Rounds are cut from a sheet of dough while it rides on a turning roller. The cutter turns with the roller and presses through the sheet. Datum: the cutter's axis at the middle of the sheet.

- The roller is 64.5 mm across, with a parallel axis. Gears turn the cutter 26 times for 20 turns of the roller.
- The sheet is 136 mm wide and up to 2 mm thick.
- Rounds are 127 mm, within 3 mm, along and across the sheet; one for each cutter turn.
- A 6 mm stainless shaft runs through the cutter and must be fast in it.
- Springs lift the shaft toward the roller with 18 N at 104 mm to the left and 23 N at 82 mm to the right. The cutter must keep its distance from the roller all the way round.
- A gear hub begins 84 mm to the left.
- Dough must wipe off. 1,500 a year.

The edge may not slip on the roller, so its radius is 32.25 × 20/26 = 24.81 mm. One turn spans 156 mm of sheet. A 127 mm circle wrapped on that cylinder covers about 293 degrees, and the rim follows it.

In the remaining gap nothing would hold the cutter off, and the springs would pull it into the roller. A bridge 8 mm wide, at the same radius but for a flat 0.3 mm deep where the metal is poured in, closes the gap and carries it across.

This doubly curved shape is a casting: A356 in a gravity die, cast directly round the shaft, which saves a joint that could trap dough. The core is 12 mm thick at its ends and 14 mm in the middle. The rim is thick at its root and bevelled to an edge about 1.2 mm wide, thin enough to part soft dough and thick enough to fill in the die. The inside is one smooth hollow, open to one side so that the die can leave it and a cloth can reach it.

The part in CadQuery (millimetres):

```python
"""Cutter."""

from math import cos, pi, radians, sin
import cadquery as cq

ROUND_D = 127
ROLLER_D = 64.5
GEAR_TEETH = 26
PINION_TEETH = 20
CUTTER_R = ROLLER_D / 2 * PINION_TEETH / GEAR_TEETH
EDGE_W = 1.2
BRIDGE_W, BRIDGE_ANGLE, GATE_FLAT = 8, 67, 0.3  # carries the cutter on the roller from one round to the next
CORE = [(60, 6), (45, 6.3), (0, 7)]  # length from the middle, radius
RIM = [(59.5, 17.5, 135), (54, 10, 114), (43, 5, 62), (61.5, 2.5, 153), (65.4, 23, 151)]  # half length, radius and half angle: down the hollow, then up the outside
CUTTER_SHAFT_D = 6


def wrap(half_length, radius, half_angle):
    """An ellipse wrapped about X from the top down both sides."""
    turns = [2 * pi * k / 48 for k in range(48)]
    points = [cq.Vector(half_length * cos(t), radius * sin(half_angle * sin(t)), radius * cos(half_angle * sin(t))) for t in turns]
    return cq.Edge.makeSpline(points, periodic=True, parameters=list(range(49)))


def cutter_body():
    """The core, its bevelled rim and the bridge between the rim's ends; rim and bridge stand a little proud of the cutting radius."""
    inner, outer = (wrap(r, CUTTER_R + 0.5, r / CUTTER_R) for r in (ROUND_D / 2 - EDGE_W / 4, ROUND_D / 2 + EDGE_W / 4))
    bevel, blend, inner_root, outer_root, outer_bevel = (wrap(half_length, radius, radians(half_angle)) for half_length, radius, half_angle in RIM)
    hollow = cq.Solid.makeLoft([cq.Wire.assembleEdges([curve]) for curve in (inner, bevel, blend, inner_root)]).Faces()[0]
    flanks = [cq.Face.makeRuledSurface(a, b) for a, b in ((inner_root, outer_root), (outer_root, outer_bevel), (outer_bevel, outer), (outer, inner))]
    rim = cq.Solid.makeSolid(cq.Shell.makeShell([hollow, *flanks])).fix()
    core = (
        cq.Workplane("XY")
        .polyline([(-CORE[0][0], 0), (CORE[0][0], 0), *CORE, *((-x, r) for x, r in CORE[-2::-1])])
        .close()
        .revolve(360, (0, 0, 0), (1, 0, 0))
    )
    bridge = (
        cq.Workplane("XZ")
        .moveTo(0, -CUTTER_R - 0.4)
        .rect(BRIDGE_W, CUTTER_R - CUTTER_SHAFT_D / 2 - 1, centered=(True, False))
        .revolve(BRIDGE_ANGLE, (0, 0, 0), (1, 0, 0))
        .rotate((0, 0, 0), (1, 0, 0), -BRIDGE_ANGLE / 2)
    )
    return core.union(cq.Workplane(obj=rim)).union(bridge)


def rod(radius):
    """A long cylinder along X."""
    return cq.Workplane("XY").cylinder(2 * ROUND_D, radius).rotate((0, 0, 0), (0, 1, 0), 90)


below_flat = cq.Workplane("XY").workplane(offset=GATE_FLAT - CUTTER_R).rect(2 * ROUND_D, ROUND_D).extrude(-ROUND_D)

result = cutter_body().intersect(rod(CUTTER_R)).cut(rod(CUTTER_SHAFT_D / 2)).cut(below_flat)
```
